Needed: 1,800 a year of the central pinion that brings a servo motor's torque, 0.85 N m at peak and 3,000 rpm, to three planet gears in grease. From its free end (z = 0) the planets span z = 0 to 8.4 on centres 9 mm from the axis, with 48 teeth of module 0.3, 20 degrees and shift −0.3; behind them it passes through a 7 mm bore that ends at z = 17.8. It is driven by a steel hub 12 mm across, which starts at z = 18.3 with a 6 H7 bore 5 mm long that opens into an 8 mm bore, where the motor shaft ends at z = 24.8; it goes in from the motor side.

The centres leave a pitch diameter of 2 × (9 − 7.2) = 3.6 mm, so 12 teeth. That few would be undercut, hence a shift of +0.3, which also balances the planets' −0.3.

Small teeth with high contact stress need a hard skin over a tough core. I turn the piece from 16MnCr5, hob it, case-harden and polish it, then grind the shank true to the teeth.

Behind the teeth a 3 mm neck, just under the root diameter, lets the hob run out. It sees 16 × 850 / (π × 3³) = 160 MPa in torsion. As the pinion winds up, load moves toward the neck, so each flank is relieved there by 0.004 mm. A 0.8 mm fillet leads to the 5.8 mm stem.

The 6.03 mm shank is a press fit: even 0.009 mm tight it holds an estimated 2.5 N m. A 7 mm head, 0.5 mm thick, stops on the floor of the 8 mm bore.

The part in CadQuery (millimetres):

```python
"""Sun. Pinion with a shank; z = 0 is the free end."""

import math
import cadquery as cq

EDGE = 0.3  # chamfer
MODULE = 0.3
PRESSURE_ANGLE = 20
SUN_TEETH = 12
SHIFT = 0.3  # plus on the sun against undercut, minus on planets and ring
THINNING = 0.008  # off each tooth: 6.1 arcmin at the output, to which the needles add 4.6 at most
TIP_CLEARANCE = 0.25 * MODULE
SUN_TIP_D = MODULE * (SUN_TEETH + 2 + 2 * SHIFT)
FRONT_BEARING_W = 8
RING_L = 29
FLANGE_T = 6
NECK_L = 4
LIP_T = 1.5
HOUSING_L = 11
ADAPTER_L = 17.5
MOTOR_SHAFT_ROOM = 26
FRONT_SHOULDER_L = 2.5
FRONT_CHEEK_T = 4.8
WINDOW_L = 10.2
PLANET_W = 8.4
SUN_W = 8.4
LEAD_RELIEF = 0.004  # off each flank at the neck's end, growing with the square of the length, against the pinion's wind-up
SUN_NECK_D, SUN_NECK_L = 3, 4.4  # the hob runs out over it
SUN_RAMP = 0.7
SUN_FILLET = 0.8
SUN_STEM_D = 5.8  # leads the shank into its seat
SUN_HEAD_D, SUN_HEAD_L = 7, 0.5  # stops on the floor of the hub's bore
SUN_SEAT_D, SUN_SEAT_L = 6, 5
SUN_SHANK_D = SUN_SEAT_D + 0.03  # h6 in H7; this press fit carries the motor's torque
RING_AT = FLANGE_T + NECK_L
HOUSING_AT = RING_AT + RING_L
ADAPTER_AT = HOUSING_AT + HOUSING_L
MOTOR_AT = ADAPTER_AT + ADAPTER_L
FRONT_BEARING_AT = LIP_T
SHOULDER_AT = FRONT_BEARING_AT + FRONT_BEARING_W
CARRIER_AT = SHOULDER_AT + FRONT_SHOULDER_L
WINDOW_AT = CARRIER_AT + FRONT_CHEEK_T
MESH_AT = WINDOW_AT + WINDOW_L / 2
PLANET_AT = MESH_AT - PLANET_W / 2
HUB_AT = MOTOR_AT - MOTOR_SHAFT_ROOM - SUN_HEAD_L - SUN_SEAT_L
SUN_STEM_Z = SUN_W + SUN_RAMP + SUN_NECK_L
SUN_OUT = HUB_AT - PLANET_AT  # from the hub
SUN_HEAD_Z = SUN_OUT + SUN_SEAT_L
SUN_L = SUN_HEAD_Z + SUN_HEAD_L


def flank(teeth, shift, thinning, inner_d, outer_d, steps=4):
    """An involute flank from the inside out, as (radius, degrees from the middle of the tooth)."""
    alpha = math.radians(PRESSURE_ANGLE)
    base_r = MODULE * teeth / 2 * math.cos(alpha)
    half = (math.pi / 2 + 2 * shift * math.tan(alpha) - thinning / MODULE) / teeth + math.tan(alpha) - alpha
    first, last = (math.sqrt(max(d / 2 / base_r, 1) ** 2 - 1) for d in (inner_d, outer_d))
    rolls = [first + (last - first) * k / steps for k in range(steps + 1)]
    return [(base_r * math.hypot(1, t), math.degrees(half - t + math.atan(t))) for t in rolls]


def polar(r, degrees):
    return r * math.cos(math.radians(degrees)), r * math.sin(math.radians(degrees))


def toothed(teeth, shift, thinning, inner_d, outer_d):
    """Outline of a spur gear, with a crest on +x. The roots are rounded."""
    side, pitch = flank(teeth, shift, thinning, inner_d, outer_d), 360 / teeth
    (foot_r, foot), (tip_r, tip), low_r = side[0], side[-1], inner_d / 2
    radial = foot_r > low_r + 0.01  # under the base circle
    outline = cq.Workplane("XY").moveTo(*polar(low_r, -foot))
    for middle in (k * pitch for k in range(teeth)):
        if radial:
            outline = outline.lineTo(*polar(foot_r, middle - foot))
        outline = (
            outline.spline([polar(r, middle - a) for r, a in side[1:]], includeCurrent=True)
            .threePointArc(polar(tip_r, middle), polar(tip_r, middle + tip))
            .spline([polar(r, middle + a) for r, a in side[-2::-1]], includeCurrent=True)
        )
        if radial:
            outline = outline.lineTo(*polar(low_r, middle + foot))
        outline = outline.threePointArc(
            polar(low_r - TIP_CLEARANCE, middle + pitch / 2), polar(low_r, middle + pitch - foot)
        )
    return outline.close().val()


def hobbed(teeth, shift, tip_d, relief=0):
    """What the hob leaves of a blank."""
    return toothed(teeth, shift, THINNING + relief, tip_d - 4 * MODULE, tip_d + 0.02)


neck = SUN_W + SUN_RAMP
teeth = cq.Solid.makeLoft([
    hobbed(SUN_TEETH, SHIFT, SUN_TIP_D, 2 * LEAD_RELIEF * (z / SUN_W) ** 2).moved(cq.Location((0, 0, z)))
    for z in (0, neck / 2, neck)
])

blank = (
    cq.Workplane("XZ")
    .polyline([
        (0, 0), (SUN_TIP_D / 2 - EDGE, 0), (SUN_TIP_D / 2, EDGE),
        (SUN_TIP_D / 2, SUN_W), (SUN_NECK_D / 2, neck), (0, neck),
    ])
    .close()
    .revolve(360, (0, 0, 0), (0, 1, 0))
)

shank = (
    cq.Workplane("XZ")
    .moveTo(0, neck)
    .lineTo(SUN_NECK_D / 2, neck)
    .lineTo(SUN_NECK_D / 2, SUN_STEM_Z - SUN_FILLET)
    .tangentArcPoint((SUN_NECK_D / 2 + SUN_FILLET, SUN_STEM_Z), relative=False)
    .lineTo(SUN_STEM_D / 2 - EDGE, SUN_STEM_Z)
    .lineTo(SUN_STEM_D / 2, SUN_STEM_Z + EDGE)
    .lineTo(SUN_STEM_D / 2, SUN_OUT)
    .lineTo(SUN_SHANK_D / 2, SUN_OUT + EDGE)
    .lineTo(SUN_SHANK_D / 2, SUN_HEAD_Z)
    .lineTo(SUN_HEAD_D / 2, SUN_HEAD_Z)
    .lineTo(SUN_HEAD_D / 2, SUN_L)
    .lineTo(0, SUN_L)
    .close()
    .revolve(360, (0, 0, 0), (0, 1, 0))
)

result = cq.Workplane(obj=teeth).intersect(blank).union(shank)
```
